A toy-size motor spins at 12,300 rpm and needs a first gear on its 2 mm steel shaft, which ends 9 mm from the motor's face. It drives a 38-tooth crown gear at 4.75 to 1; the crown's axis crosses 16.6 mm from the motor's face, its teeth lie from 6.3 to 7.4 mm from that face, and they reach from 1.72 to 2.85 mm from the motor's axis, while another gear passes 3.1 mm from the axis. Stall torque is 2.1 mN m on the robot's cells, the shaft is knurled and has no flat or key, and 4,000 are needed a year.

38 / 4.75 gives 8 teeth, at module 0.5. So few teeth on a 2 mm shaft would leave a ring of only 0.4 mm under them. A profile shift of 0.5 raises the root to 1.63 mm from the axis, so about 0.65 mm of material surrounds the bore. The tips are trimmed by 0.08 mm to keep a land, and end at 2.67 mm. That clears the crown's root and the gear that passes by.

It holds by a press fit: a 1.96 mm bore on the 2 mm shaft stretches the ring by 2 %. PA6 is tough enough to stay at that strain and wears well at speed. The tooth force at stall is only about 2.1 / 2 = 1 N.

The pinion is 4.6 mm long, for grip on the shaft. Flush with the shaft's end, it covers the crown's teeth with over 1.5 mm to spare each way. It is moulded, with a small chamfer to start the press.

The part in CadQuery (millimetres):

```python
"""Pinion. Its chamfered end, z = 0, faces the motor, 4.4 mm from the motor's face; z runs toward the shaft's end."""

import math
import cadquery as cq

MODULE = 0.5
PRESSURE = 20
BACKLASH = 0.08
TOOTH_FILLET = 0.15
PINION_SHIFT, PINION_TRIM = 0.5, 0.08  # a thick ring under its teeth, and tips shortened to keep a land
PINION_TEETH = 8
PINION_L = 4.6
PINION_BORE = 1.96


def section(points):
    """A turned or moulded section of (radius, z) points, ready to revolve."""
    return cq.Workplane("XZ").polyline(points).close()


def half_tooth(teeth, shift, radius):
    """Half the angle that an involute tooth takes up at a radius."""
    angle, pitch = math.radians(PRESSURE), MODULE * teeth / 2
    involute = lambda a: math.tan(a) - a
    thick = MODULE * (math.pi / 2 + 2 * shift * math.tan(angle)) - BACKLASH / 2
    return thick / (2 * pitch) + involute(angle) - involute(math.acos(min(pitch * math.cos(angle) / radius, 1)))


def gear_outline(teeth, shift, tooth_on_x, trim=0):
    """Spur teeth with rounded roots on z = 0, with a tooth or a gap on the x axis."""
    pitch = MODULE * teeth / 2
    root, tip = pitch + MODULE * (shift - 1.25), pitch + MODULE * (shift + 1) - trim
    foot, sag = root + TOOTH_FILLET, TOOTH_FILLET * (1 - math.sqrt(0.5))
    start = max(foot, pitch * math.cos(math.radians(PRESSURE)))
    outline = cq.Workplane("XY")
    for k in range(teeth):
        middle = (k + (0 if tooth_on_x else 0.5)) * math.tau / teeth

        def on(radius, way, aside=0):
            turn = middle + way * (half_tooth(teeth, shift, radius) + aside / radius)
            return radius * math.cos(turn), radius * math.sin(turn)

        first = on(root, -1, TOOTH_FILLET)
        outline = outline.lineTo(*first) if k else outline.moveTo(*first)
        outline = outline.threePointArc(on(root + sag, -1, sag), on(foot, -1))
        if foot < start:
            outline = outline.lineTo(*on(start, -1))
        outline = (
            outline.threePointArc(on((start + tip) / 2, -1), on(tip, -1))
            .lineTo(*on(tip, 1))
            .threePointArc(on((start + tip) / 2, 1), on(start, 1))
        )
        if foot < start:
            outline = outline.lineTo(*on(foot, 1))
        outline = outline.threePointArc(on(root + sag, 1, sag), on(root, 1, TOOTH_FILLET))
    return outline.close()


def gear_bore(d, length):
    r = d / 2
    return section([(0, 0), (r + 0.2, 0), (r, 0.2), (r, length), (0, length)])


pinion = gear_outline(PINION_TEETH, PINION_SHIFT, False, PINION_TRIM).extrude(PINION_L)
pinion = pinion.cut(gear_bore(PINION_BORE, PINION_L).revolve(360, (0, 0, 0), (0, 1, 0)))

result = pinion
```
